Under each of a robot's two lithium cells something soft must fill the space to the tray's floor, so that the cell neither rattles nor gets dented. The pocket measures 20.6 by 42.6 mm. With a cell of 7 mm the space is 2 mm high, but cells vary from 6.5 to 7.5 mm, and age makes them swell. Four holes of 6.5 mm pierce the floor at 5.5 mm to one side and 5 mm to the other side of its long centre line, 10 mm either way from the middle, with screw heads 1 mm below the surface. The pad must stay put when a cell is changed. Ten a year will do.

With new cells the height to fill runs from 1.5 to 2.5 mm, so the pad has to be thicker than the largest gap and still give way at the smallest. Soft polyurethane foam of 3 mm does both. It is squeezed to 2 mm by a normal cell, to 2.5 mm by a thin one and to 1.5 mm, half its thickness, by a thick one. Swelling comes on top: a thick cell that grows by a tenth with age leaves 0.75 mm, a quarter of the pad's thickness. Foam pressed so flat hardly gives any further, so a cell that has swollen this far must be replaced.

It is self-adhesive, so it stays in the tray when the cell comes out. The laser cuts it from sheet without a die.

At 18 by 36 mm it leaves 1.3 mm at the sides and 3.3 mm at the ends, so it drops in easily and has room to spread. Stuck down in the middle, it still covers the four holes fully, with 0.25 mm to spare at the nearest edge. Right against a side wall it bares up to 1.05 mm of two holes, but even a thick cell that has swollen by a tenth then lies on foam 1.75 mm above the screw heads. The corners are rounded to R2.

CAD program (FreeCAD, mm):

```python
"""Cell pad. Self-adhesive foam, at its free thickness."""

import FreeCAD as App
import Part
from FreeCAD import Vector

PAD_W, PAD_L, PAD_T, PAD_R = 18, 36, 3, 2  # soft foam, squeezed to 2 by the cell and to 1.5 by one that is 7.5 thick

pad = Part.makeBox(PAD_W, PAD_L, PAD_T, Vector(-PAD_W / 2, -PAD_L / 2, 0))
corners = [e for e in pad.Edges if e.BoundBox.ZLength > PAD_T / 2]
pad = pad.makeFillet(PAD_R, corners)

result = pad
Part.show(result)
```
